This part closes the lower end of a foamed refrigerator door and ties the door's hinge hardware to it. It fits inside a sheet steel shell, flush with the shell's end. The space is 58.8 mm deep: 695.8 mm wide over the front 20.8 mm, and 680.4 mm wide behind that, the step being at the left. The shell's back is open but for a 16 mm return at the right. The plastic frame that closes the back ends 7 mm above the shell's end, and this part closes the rest.

Positions are from the hinge axis, which lies 21.4 mm from the shell's right inner face and 28.4 mm from its front inner face. A 6 mm steel plate lies against the underside. Its bearing, 18.1 mm across, rises 10 mm into the door on the axis. The hinge pin passes through the bearing and ends 12.5 mm above the plate. Two 4.2 mm tapping screws, 130 and 200 mm to the left, enter 10 mm.

The plate presses up with the door's weight, 196 N. At the door's stop it twists with 13.4 N m. Liquid foam is poured into the door from this end, through a 25 mm opening on the door's centre line, 326.5 mm left of the axis, and must not leak elsewhere. 2,000 a year.

A stepped outline, a rim, a bearing ring and screw bosses in one piece call for injection moulding, here in ABS.

The cap is a shallow tray: a 2.5 mm floor with a 2.5 mm rim, 7 mm high, that follows the inside of the shell and at the back meets the frame's lower edge. Foam fills the tray and backs the floor where the steel plate presses. The rim has 0.6° of draft outside and 1° inside so that it leaves the tool.

Two bosses take the tapping screws. Their bores are 3.3 mm at the mouth and 15 mm deep, for 10 mm of screw. The bosses are 17.5 mm high, so their ends stay closed and no foam enters the thread. If the far screw alone held the stop's twist, it would see 13,400 N mm / 200 mm = 67 N.

A ring 10 mm high surrounds the bearing, with an 18.4 mm bore that narrows to 18.2 mm. Its inner end is open for the hinge pin, so the foaming mould has to plug it. The plug must stand 16 mm into the door, because the pin ends 2.5 mm past the ring and must not meet foam. The 25 mm hole is for filling.

The part in build123d (millimetres):

```python
"""Bottom cap of the door. Its underside is at z = 0 and it opens upward (down = -1).

The origin is on the door's centre line, 43 mm behind the hinge axis, which stands at PIVOT; x runs to the right, y to the back.
What applies for down > 0, air holes included, belongs to the door's top cap and is not built here.
"""

from build123d import *

WIDTH = 697
SHEET = 0.6
OPEN_W = 533
X = WIDTH / 2
IX = OPEN_W / 2
FILL_D, BLEED_D = 25, 2  # the foam goes in and the air out
DOOR_Z, GASKET, DOOR_T, LIP, FRAME_W = (155, 1845), 12, 60, 22, 66
FRONT = -GASKET - DOOR_T
PIVOT = (326.5, -43)
CAP_H = 7
CAP_T = 2.5
BUSH_D = 18
CLOSER_W = 30
HEAD_SCREW = (-28, 0)
BOLT = (-287, -40)
BOLT_D = 9
SWITCH = (0, -40)
DOWN = Rot(180, 0, 0)
SIDES = (-1, 1)
STOP_SCREWS = [(-130, 0), (-200, 0)]
DOOR_FILL = Pos(0, PIVOT[1], DOOR_Z[0]) * DOWN
CUT = Mode.SUBTRACT


def holes(places, d, reach=12):
    with Locations(*places):
        Cylinder(d / 2, 2 * reach, mode=CUT)


GRIP_X = -IX - FRAME_W


def door_plan(inset):
    """The door's outline seen from above, with the grip's lip at its free edge."""
    return [(GRIP_X - SHEET + inset, -GASKET - inset), (GRIP_X - SHEET + inset, FRONT + LIP - inset), (inset - X, FRONT + LIP - inset),
            (inset - X, FRONT + inset), (X - inset, FRONT + inset), (X - inset, -GASKET - inset)]


def door_inside(inset=0):
    with BuildSketch() as s:
        Polygon(*door_plan(SHEET + inset), align=None)
        fillet(s.vertices(), 1.5)
    return s.sketch


down = -1

way, inner = (0, 0, -down), Plane.XY.offset(-down * CAP_T)
bosses = [(BOLT, BOLT_D + 3, 17.5, 15), (SWITCH, 10.2, 5.5, 3)] if down > 0 else [(PIVOT, BUSH_D + 0.4, 10, 10)]  # place, bore, height, depth
bosses += [((PIVOT[0] + x, PIVOT[1] + y), 3.3, 17.5, 15) for x, y in ([HEAD_SCREW] if down > 0 else STOP_SCREWS)]
with BuildPart() as p:
    extrude(door_inside(), CAP_H, dir=way)
    draft(p.faces().filter_by(Plane.XY, reverse=True), Plane(Plane.XY.origin, z_dir=way), 0.6)
    with BuildPart(mode=CUT) as hollow:
        extrude(inner * door_inside(CAP_T), CAP_H, dir=way)
        draft(hollow.faces().filter_by(Plane.XY, reverse=True), Plane(inner.origin, z_dir=way), -1)
    for at, bore, height, depth in bosses:
        with Locations(Plane(at, z_dir=way)):
            Cone(bore / 2 + 2.8, bore / 2 + 2.5, height, align=(Align.CENTER, Align.CENTER, Align.MIN))
            Cone(bore / 2, bore / 2 - depth / 100, depth, align=(Align.CENTER, Align.CENTER, Align.MIN), mode=CUT)
    if down > 0:
        with Locations(PIVOT):
            Box(CLOSER_W + 0.2, CLOSER_W + 0.2, 2 * CAP_H, mode=CUT)
        holes([(s * 200, PIVOT[1]) for s in SIDES], BLEED_D)
    else:
        holes([Pos(0, 0, -DOOR_Z[0]) * DOOR_FILL], FILL_D)

result = p.part
```
